The moving table of a microscope stage runs on a fixed plate, which sits on a bracket whose flat top, the datum, has M4 threads 47 mm behind the optical axis, 18 mm either side, and 62 mm behind, 8 mm either side. The table travels 32 mm forward and 22 mm back from centre on two 104 mm ways, whose 90 degree noses point inward 3 mm up with flanks converging 52.5 mm either side; its underside passes 6.2 mm up and has a groove 4 mm wide, 47 mm left, from 23.5 mm in front to 33.5 mm behind, for a stop that takes 27.5 N. The plate carries a rack below (holes 18 and 64 mm behind, 46.5 mm right) and a vernier (15 and 23 mm in front, 46 mm left), with an M2 x 4 end screw in the plate's front edge (49 mm right, 3 mm up), and a 36 mm condenser that shifts 0.85 mm passes through it; 2,000 a year, wiped with ethanol.

The plate has to guide the table along both edges and leave its top free, since the table passes only 6.2 mm above the bracket. I mill it from 6061 aluminium, 6 mm thick, and anodise it. That leaves 0.2 mm under the table, so the four M4 screws are countersunk.

Each edge has a 90 degree V groove, 4.4 mm wide at its mouth, with 0.8 mm of edge left above and below. The grooves start 59 mm in front of the axis. With the table 32 mm forward, the ways still bear on 52 - 32 + 59 = 79 mm of them.

The condenser's hole is 42 mm, which leaves 3 - 0.85 = 2.15 mm at the worst centring. The rack's M3 threads go through the full 6 mm. A third M3 thread, level with the axis, takes the stop: a screw whose tip stands up into the table's groove. The groove is 57 mm long and the screw 3 mm thick, so the travel is 54 mm.

CAD program (OpenSCAD, mm):

```openscad
// Lower plate.

$fn = 96;
eps = 0.01;

M2_PITCH = 0.4;
SIDES = [-1, 1];

PLATE_Z = -16.5;  // the lower plate's faces, from the stage's top
WAY_Z = -10.5;
PLATE_SCREWS = [[47, -18], [47, 18], [62, -8], [62, 8]];
LOWER_HALF = 54.7;
VEE_Y = 52.5;
VEE_Z = -13.5;
VERNIER_X = -19;
VERNIER_SCREWS = [for (s = SIDES) [VERNIER_X + 4 * s, 46]];
FORE_STOP = [0, 47];
FORE_RACK_SCREWS = [[18, -46.5], [64, -46.5]];
END_SCREW = [-59.35, -49, -13.5];

BACK_X = 70;
FRONT_X = -59;    // the front corners
FRONT_TIP = -61.5; // where the front's two straight flanks would meet
FRONT_R = 900;
FRONT_STEPS = 32;

module lower_plan() {
    a = atan((FRONT_X - FRONT_TIP) / LOWER_HALF);
    centre = FRONT_TIP + FRONT_R / cos(a);
    polygon([
        [FRONT_X, -LOWER_HALF],
        [BACK_X, -LOWER_HALF],
        [BACK_X, LOWER_HALF],
        [FRONT_X, LOWER_HALF],
        for (i = [0 : FRONT_STEPS])
            let (t = 180 - a + 2 * a * i / FRONT_STEPS)
            [centre + FRONT_R * cos(t), FRONT_R * sin(t)]
    ]);
}

module vee() {
    translate([-70, 0, 0])
        rotate([90, 0, 90])
            linear_extrude(150)
                translate([VEE_Y, VEE_Z])
                    polygon([[0, 0], [3, -3], [3, 3]]);
}

// Holes of one size, right through the plate.
module through(places, d) {
    for (p = places)
        translate([p[0], p[1], PLATE_Z - eps])
            cylinder(d = d, h = WAY_Z - PLATE_Z + 2 * eps);
}

// 90 degree countersinks in the upper face.
module sink(places, d) {
    for (p = places)
        translate([p[0], p[1], WAY_Z - d / 2])
            cylinder(r1 = 0, r2 = d / 2 + eps, h = d / 2 + eps);
}

// A blind tapped hole, with its tapping drill running on below the thread.
module tap(d, depth, pitch) {
    cylinder(d = d, h = depth);
    cylinder(d = d - pitch, h = depth + 2.5 * pitch);
}

difference() {
    translate([0, 0, PLATE_Z])
        linear_extrude(WAY_Z - PLATE_Z)
            lower_plan();

    vee();
    mirror([0, 1, 0]) vee();

    through([[0, 0]], 42, $fn = 240);
    sink(PLATE_SCREWS, 9.4);
    through(PLATE_SCREWS, 4.5);
    through(concat(FORE_RACK_SCREWS, [FORE_STOP]), 3);
    through(VERNIER_SCREWS, 2);
    translate(END_SCREW)
        rotate([0, 90, 0])
            tap(2, 5, M2_PITCH);
}
```
